Behind each clear eye dome of a toy we want a coloured iris that glows evenly when a lamp behind it lights. An infrared receiver beside the lamp looks out the same way, so the piece must let both through. The lamp shines at the middle of the iris from about 18 mm away, at 45° to the eye's axis. Two per toy, 200,000 a year.

Depths are along the eye's axis, from the face inward. The dome is 29.2 mm across inside, and its flange, 33.6 mm across, ends 2.7 mm deep. A hollow reflector presses from behind at 3.8 mm depth and clamps dome and iris together against the face.

A dark pupil, 25 mm across and dyed to pass infrared, lies on the front of the iris, with its rim 1.2 mm deep. It has a 3 mm peg, 2 mm long, which stands 1.3 mm above the eye's centre. The dome leaves the pupil less than 1 mm to move forward. No glue.

One clamp has to hold everything, so the iris becomes a shallow cup with a flange. The flange, 33.6 mm across and 1.1 thick, fills the space between dome and reflector exactly, and needs no fastening of its own.

Translucent PC, injection moulded, spreads the lamp's light over the whole front and passes infrared. The front plate is an even 1.2 mm thick, so it adds no bright or dark patch of its own, and it lies 1.2 mm deep to meet the pupil's rim. The cup is open behind, 26.7 mm wide, and no rib throws a shadow.

That alone doesn't make the glow even. As the lamp shines at a slant, one edge of the iris lies about 13 mm from it and the other 29 mm, so the near edge gets over five times the direct light. The reflector and the translucent PC even out part of this. How much must be seen on a sample, with lamp and reflector in place, before the mould is cut. If the near edge still stands out, a lamp with a narrower beam, about 60° wide, must take its place. The near edge lies nearly 50° off the beam's middle and the far one about 20°, so the near one then gets only the weak rim of the beam. Aiming an ordinary wide lamp at the far edge isn't enough, as the near one would still get about four times the direct light.

Its outside is 28.9 mm across at the flange, which leaves 0.15 mm all round inside the dome and centres the iris there.

A 3.1 mm hole, 1.3 mm above the centre, takes the pupil's peg. The peg is 2 mm long and the dome stops the pupil within 1 mm, so it can't come out.

The part in CadQuery (millimetres):

```python
"""Iris. A translucent cup behind the dome, whose whole back the lamp lights."""

import cadquery as cq

EYE_D = 31.4
EYE_FLANGE_D = 33.6
EYE_WALL = 1.1
PUPIL_UP = 1.3
PUPIL_PEG_D = 3
IRIS_TOP, EYE_SEAT, IRIS_BACK = -1.2, -1.6, -3.8  # along the eye's axis

rim, flange, seat = EYE_D / 2 - EYE_WALL - 0.15, EYE_FLANGE_D / 2, EYE_SEAT - EYE_WALL

result = (
    cq.Workplane("XZ")
    .polyline([
        (0, IRIS_TOP),
        (rim - 0.05, IRIS_TOP),
        (rim, seat),
        (flange, seat),
        (flange, IRIS_BACK),
        (rim - 1.1, IRIS_BACK),
        (rim - 1.2, IRIS_TOP - 1.2),
        (0, IRIS_TOP - 1.2),
    ])
    .close()
    .revolve(360, (0, 0, 0), (0, 1, 0))
    .copyWorkplane(cq.Workplane("XY"))
    .pushPoints([(0, PUPIL_UP)])
    .hole(PUPIL_PEG_D + 0.1)
)
```
